After a vacuum pump has stopped, the operator lets air in by hand, slowly, and closes the opening again. Design the piece that he turns.

Zero is a flat face in the rim of the pump's aluminium base, sunk 1.5 mm, inside a round recess of 18 mm diameter. In its middle is an M6 thread, 15 mm deep, with a 5 mm hole running on to the vacuum. Round it lies an O-ring of 2 mm cord, in a groove 1.5 mm deep, from 9.3 to 14.7 mm diameter. The ring stays in its groove. Closed, your piece must rest on metal, so that nobody can crush the ring. Two turns should open it fully, with the thread still holding.

The difference in pressure is 1 bar, in a room at 5 to 35 °C. No tools. Make 300 a year.

A screw with a broad head is both valve and handle. It is turned from 303, which cuts well and does not rust, with one flat milled on the thread, and is blackened.

The head is 17 mm in diameter and 9 mm high. It covers the groove and rests on a ring of metal 1.15 mm wide outside it, which fixes the O-ring's squeeze at 25%. It stands 7.5 mm out of the rim, enough for fingers.

The shank is 12 mm long. Under the head a neck of 4.6 mm diameter, 2 mm long, lets the thread run out and the head seat. The flat lies 1.5 mm from the axis and runs to the end. It leaves about 4 mm² beside the thread for air.

Two turns lift the head by 2 mm, well clear of the ring, which stands only 0.5 mm proud. Some 9 mm of thread still hold.

The model, in CadQuery:

```python
"""Vent screw."""

import cadquery as cq

KNOB_D = 17
KNOB_H = 9
KNOB_EDGE = 0.8
VENT_TAP_D = 6
VENT_SHANK = 12
VENT_NECK = 4.6
VENT_NECK_L = 2
VENT_FLAT = 1.5

knob = cq.Workplane("XY").circle(KNOB_D / 2).extrude(KNOB_H).faces(">Z").edges().chamfer(KNOB_EDGE)
neck = cq.Workplane("XY").circle(VENT_NECK / 2).extrude(-VENT_NECK_L)
shank = (
    cq.Workplane("XY", origin=(0, 0, -VENT_SHANK))
    .circle(VENT_TAP_D / 2)
    .extrude(VENT_SHANK - VENT_NECK_L)
    .faces("<Z")
    .edges()
    .chamfer(KNOB_EDGE)
)

# air passes along this flat
flat = (
    cq.Workplane("XY", origin=(VENT_FLAT, 0, -VENT_NECK_L / 2 - VENT_SHANK))
    .box(2, VENT_TAP_D, VENT_SHANK, centered=(False, True, False))
)

result = knob.union(neck).union(shank).cut(flat)
```
